Please design the stiffener behind each push-handle bracket of a steel cart. The cart's top is a 2 mm sheet with its edge bent down into a lip 2 mm thick, and the bracket is welded to that lip's outside.

Datum: the inside corner between sheet and lip, which has a 2 mm radius.

- The lip runs 38 mm down from the datum.
- The bracket's foot covers those 38 mm and is 20 mm thick, starting level with one face of your part.
- On that same plane, a box beam 20 mm high runs inward under the sheet. It begins 10 mm from the lip and is over a metre long.
- The handle bar lies 55 mm outside the lip's inner face.

Someone may lean on the bar right beside a bracket with 500 N. All neighbours are mild steel and are welded and painted together. Two per cart, 800 a year.

Leaning on the bar gives 500 × 0.055 = 27.5 N m at the lip. A 60 mm wide strip of the 2 mm lip has a section modulus of only 40 mm³, so alone it would see nearly 700 MPa and fold. The gusset carries this moment to the beam.

It is a flat S235 plate, 4 mm thick, laser cut, welded to sheet, lip and beam. Along the lip it reaches 36 mm down, which backs almost the whole bracket foot. Less the cut corner, 31 mm are left there: 27.5 N m / 641 mm³ = 43 MPa. Along the sheet it runs 90 mm, so that 80 mm of it lie on the beam's side. There it tapers to 16 mm, 4 mm less than the beam, which leaves a step for the weld.

The inner corner is cut off by 5 mm to clear the sheet's bend. With no fold or hole, one part fits both sides of the cart.

The part in CadQuery (millimetres):

```python
"""Handle gusset. The origin is the inside corner between sheet and lip; x runs inward under the sheet, y down the lip."""

import cadquery as cq

BEAM = dict(w=40, h=20, wall=2, length=1070, top_y=230, shelf_y=130)
GUSSET = dict(length=90, h=36, t=4)  # behind each handle bracket

g = GUSSET

result = (
    cq.Workplane("XY")
    .polyline([(5, 0), (g["length"], 0), (g["length"], BEAM["h"] - 4), (20, g["h"]), (0, g["h"]), (0, 5)])
    .close()
    .extrude(g["t"])
)
```
